Where two steel plates grip a barrier's outer arm, a spacer on each side holds them off the arm's faces.

- The plates run on past the end of the arm to an elbow joint. Its parts stand 4.5 mm out from the line of the arm's faces and must turn freely between the plates.
- Four M6 bolts clamp plates, spacers and arm together. They form a rectangle of 120 x 50 mm, the long side along the arm.
- The plates are 74 mm high here and end 20 mm beyond the last bolts. The arm's flat face is 80 mm high.
- The joint carries about 220 Nm, shared by the two sides.
- The spacers travel at the end of an arm 810 mm long, so weight costs drive torque.
- Rain and road salt.
- 2,000 a year.

Thickness comes first: 5 mm clears the elbow's 4.5 mm by half a millimetre on each side and keeps the joint narrow.

The spacer passes the load on by friction under the bolts, so it should be one broad plate rather than four loose washers. At 160 x 74 mm it covers the steel plate's full height and reaches 20 mm past the bolts at both ends, flush with the plate's end. It also spreads the clamping over the arm's thin face.

It only has to resist squeezing, so aluminium 5052 is strong enough. Each one weighs 0.16 kg; in steel it would be 0.46 kg. For the pair that saves 0.6 kg, or 0.6 x 9.81 x 0.81 = 4.8 Nm at the drive.

A flat plate with four 6.6 mm holes and 3 mm corners needs only laser cutting, tumbling and powder coat.

The model, in CadQuery:

```python
"""Packer."""

import cadquery as cq

M6_CLEAR = 6.6
OUTER_BOLTS = [(-x, z) for x in (125, 245) for z in (-25, 25)]
PACKER_T = 5
PACKER_X = sum(x for x, z in OUTER_BOLTS) / len(OUTER_BOLTS)
w = 160
h = 74
t = PACKER_T
r = 3
holes = [(x - PACKER_X, z) for x, z in OUTER_BOLTS]

result = (
    cq.Workplane("XY")
    .box(w, h, t, centered=(True, True, False))
    .edges("|Z")
    .fillet(r)
    .faces(">Z")
    .workplane(origin=(0, 0, t))
    .pushPoints(holes)
    .hole(M6_CLEAR)
)
```
